- Carries the rotor of a 7.5 kW motor, drives a gear unit at its front end and a cooling fan at its rear.
- Datum: the motor's flange face; distances run rearward.
- Front end: IEC, 42 x 110 mm in front of the datum, key 12 x 8 x 90 mm.
- Bearings: 6209 at 14 to 33 mm, stopped in front; 6206 at 445.2 to 461.2 mm, pushed forward by a spring.
- Lip seals: 45 mm at 4 to 12 mm, 30 mm at 465 to 472 mm.
- Rotor core: bore 55 mm, at 192 to 372 mm, pushed on from the shaft's rear end. Air gap 0.4 mm.
- Fan: bore 28 mm, hub at 480 to 510 mm, key 8 x 7 x 25 mm. The cowl's end wall is at 548 mm.
- Torque 74 Nm, both ways, 965 rpm. The complete rotor weighs about 35 kg.
- 3,000 a year.

Stiffness matters more than strength here, as the rotor runs 0.4 mm from the stator. Counted as a 38 mm bar throughout, its thinnest part between the bearings, the shaft sags 350 N x 430³ / (48 x 210,000 x 102,000) = 0.03 mm. At the front keyseat, taken as a 37 mm bar, 74 Nm makes 7 MPa. Plain C45 is enough, turned from bar and ground on its seats.

The diameters fall from the core's 55.05 mm seat toward the rear, so the core slides freely until it meets its seat. The 0.05 mm press fit needs no key: even 5 MPa at a friction of 0.1 would hold 428 Nm.

Shoulders of 54 and 38 mm stop the two bearings, with undercuts that let the grinding wheel reach them. Ramps of 25 degrees lead up to the seals' tracks. Seal makers ask for a start at about 41.5 and 27.5 mm, as a lip can catch on a higher step and be cut. The front ramp starts at 41.5 mm and ends 3.8 mm behind the datum, just ahead of its seal; at 20 degrees it would take 4.8 mm and run under the seal. The rear ramp starts only at 29.2 mm, since the square step of 0.6 mm below it stops the fan's hub. So the rear seal must go on over a tapered fitting sleeve, 30.1 mm outside on the 28 mm end. The front seal gets one too, 45.1 mm outside on the 42 mm end, to keep its lip off the keyseat's edges. Both sleeves are then drawn off.

Both keyseats have round ends. A groove behind the fan takes its circlip.

The model, in build123d:

```python
"""Motor shaft. z = 0 is its front end and z runs rearward, so the brief's datum lies at z = 110; the stations named _Y count that datum as 358."""

import math
from build123d import *

HELIX, PRESSURE_ANGLE = 15, 20
THINNING = 0.05
PRESS = 0.05
SEAT = 0.012
LIP_RAMP = 25  # steep enough to end ahead of the front seal
LIP_START = 41.5  # small end of the front ramp, as seal makers ask for a 45 mm track
TAPERS = {"30211": (55, 100, 22.75, 21, 18), "30308": (40, 90, 25.25, 23, 20), "32207": (35, 72, 24.25, 23, 19), "30205": (25, 52, 16.25, 15, 13)}
BEARINGS = {**TAPERS, "6212": (60, 110, 22), "6209": (45, 85, 19), "6206": (30, 62, 16)}
CIRCLIPS = {110: (114, 4.15, 4, 10.4, 9), 100: (103.5, 3.15, 3, 9.2, 8.4), 72: (75, 2.65, 2.5, 7.8, 6.4),
            32: (30.3, 1.6, 1.5, 5.2, 3.6), 28: (26.6, 1.6, 1.5, 4.7, 3.2)}
MOTOR_KEY = (12, 8, 90, 5, 3.3)
FAN_KEY = (8, 7, 25, 4, 3.3)
MOTOR_Y = 358
IEC_SHAFT = (42, 110)
FRAME_Y = 425
FRAME_L = 365
REAR_SHIELD_L = 40
BEARING_DEPTH = (14, 8)
WAVE_H = 2.8
STACK_Y = 550
STACK_L = 180
ROTOR_BORE = 55
FAN_Y = 838
FAN_HUB = (36, 30)
FAN_CLIP_Y = FAN_Y + FAN_HUB[1] + 0.2  # leaves room for the moulded hub's length


def polar(radius, angle):
    return radius * math.cos(math.radians(angle)), radius * math.sin(math.radians(angle))


def pitch_r(module, teeth):
    return module * teeth / 2 / math.cos(math.radians(HELIX))


def tip_d(module, teeth, shift):
    return 2 * (pitch_r(module, teeth) + module * (1 + shift))


def root_d(module, teeth, shift):
    return tip_d(module, teeth, shift) - 4.5 * module


FRAME_END_Y = FRAME_Y + FRAME_L
MOTOR_BEARING_Y = (MOTOR_Y + BEARING_DEPTH[0], FRAME_END_Y + REAR_SHIELD_L - BEARING_DEPTH[1] - WAVE_H - BEARINGS["6206"][2])


def span(name, y, way=1):
    return y + way * BEARINGS[name][2]


MOTOR_STEPS = (MOTOR_Y - IEC_SHAFT[1], [(IEC_SHAFT[0], MOTOR_Y), (45 + SEAT, span("6209", MOTOR_BEARING_Y[0])), (54, STACK_Y), (ROTOR_BORE + PRESS, STACK_Y + STACK_L),
                                        (38, MOTOR_BEARING_Y[1]), (30 + SEAT, FAN_Y), (28, FAN_Y + FAN_HUB[1] + 5)])
MOTOR_KEY_Y = MOTOR_Y - IEC_SHAFT[1] / 2
FAN_KEY_Y = FAN_Y + FAN_HUB[1] / 2


def turned(profile, rounds=()):
    """A body of revolution about z through (r, z) points; rounds are (index, radius)."""
    with BuildPart() as body:
        with BuildSketch(Plane.XZ) as section:
            Polygon(*profile, align=None)
            for index, radius in rounds:
                fillet(section.vertices().sort_by_distance(profile[index])[0], radius)
        revolve(axis=Axis.Z)
    return body.part


def ring(bore, outside, width):
    return turned([(bore / 2, 0), (outside / 2, 0), (outside / 2, width), (bore / 2, width)])


def twist(module, teeth, hand, length):
    return hand * math.degrees(length * math.tan(math.radians(HELIX)) / pitch_r(module, teeth))


def toothed(module, teeth, shift, hand, width):
    """A helical involute gear from z = 0, where a tooth stands on the x axis."""
    pressure = math.tan(math.radians(PRESSURE_ANGLE))
    alpha = math.atan(pressure / math.cos(math.radians(HELIX)))
    base, root, tip = pitch_r(module, teeth) * math.cos(alpha), root_d(module, teeth, shift) / 2, tip_d(module, teeth, shift) / 2
    at_base = (math.pi / 2 + 2 * shift * pressure - THINNING) / teeth + math.tan(alpha) - alpha
    radii = [root + (tip - root) * k / 6 for k in range(7)]
    flank = [(r, math.degrees(at_base - math.tan(a) + a)) for r in radii for a in [math.acos(min(base / r, 1))]]
    with BuildLine() as tooth:
        rising, falling = Spline(*[polar(r, -half) for r, half in flank]), Spline(*[polar(r, half) for r, half in flank[::-1]])
        ThreePointArc(rising @ 1, (tip, 0), falling @ 0)
        Line(falling @ 1, polar(root, 360 / teeth - flank[0][1]))
    section = Face(Wire([edge.rotate(Axis.Z, 360 * k / teeth) for k in range(teeth) for edge in tooth.edges()]))
    return Solid.extrude_linear_with_rotation(section, (0, 0, 0), (0, 0, width), twist(module, teeth, hand, width))


def shaft_profile(shaft, pinion=None, sealed=()):
    """Outline (r, z) of a stepped shaft, chamfered wherever a part is pushed on; a pinion keeps its corners, a seal's track has a ramp."""
    start, steps = shaft
    sizes, profile, z = [0, *[d for d, _ in steps], 0], [], 0
    for k, (d, y) in enumerate(steps):
        most, run = (2, 1 / math.tan(math.radians(LIP_RAMP))) if k in sealed else (k != pinion, 1)
        front, back = [min(max(round(d - sizes[n]), 0) / 5, most) for n in (k, k + 2)]
        if k in sealed and front:  # the rear track's ramp stays short, as the step below it stops the fan
            front = (d - LIP_START) / 2
        profile += [(d / 2 - front, z), (d / 2, z + run * front), (d / 2, y - start - run * back), (d / 2 - back, y - start)]
        z = y - start
    return list(dict.fromkeys([(0, 0), *profile, (0, z)]))


def reliefs(shaft, seats):
    """Undercuts (diameter, from, to) at the shoulders of ground seats; a seat is its step, and the side of its shoulder."""
    start, steps = shaft
    ends = [start, *[y for _, y in steps]]
    return [(round(steps[k][0]) - 0.6, z - 2 * (side > 0), z + 2 * (side < 0)) for k, side in seats for z in [ends[k + (side > 0)] - start]]


def circlip_groove(shaft, size, y):
    return CIRCLIPS[size][0], y - shaft[0], y - shaft[0] + CIRCLIPS[size][1]


MOTOR_GROOVES = reliefs(MOTOR_STEPS, [(0, 1), (1, 1), (5, -1)]) + [circlip_groove(MOTOR_STEPS, 28, FAN_CLIP_Y)]
MOTOR_KEYS = [(MOTOR_KEY, IEC_SHAFT[0], MOTOR_KEY_Y), (FAN_KEY, 28, FAN_KEY_Y)]
MOTOR_TRACKS = [1, 5]


def keyseat(key, d, z):
    """The floor of a keyseat on a shaft's +x side."""
    return Plane((d / 2 - key[3], 0, z), (0, 0, 1), (1, 0, 0))


shaft = MOTOR_STEPS
grooves = MOTOR_GROOVES
keys = MOTOR_KEYS
teeth = (None, None, 0)
sealed = MOTOR_TRACKS

(start, steps), (pinion, stage, hand) = shaft, teeth
with BuildPart() as part:
    add(turned(shaft_profile(shaft, pinion, sealed)))
    for d, front, back in grooves:
        add(Pos(0, 0, front) * ring(d, d + 8, back - front), mode=Mode.SUBTRACT)
    for key, d, y in keys:
        with BuildSketch(keyseat(key, d, y - start)):
            SlotOverall(key[2], key[0])
        extrude(amount=key[1], mode=Mode.SUBTRACT)
    if stage:
        front = steps[pinion - 1][1] if pinion else start
        with Locations((0, 0, front - start)):
            add(ring(root_d(*stage[:2], stage[3]) - 1, 60, steps[pinion][1] - front), mode=Mode.SUBTRACT)
            add(toothed(*stage[:2], stage[3], hand, steps[pinion][1] - front))

result = part.part
```
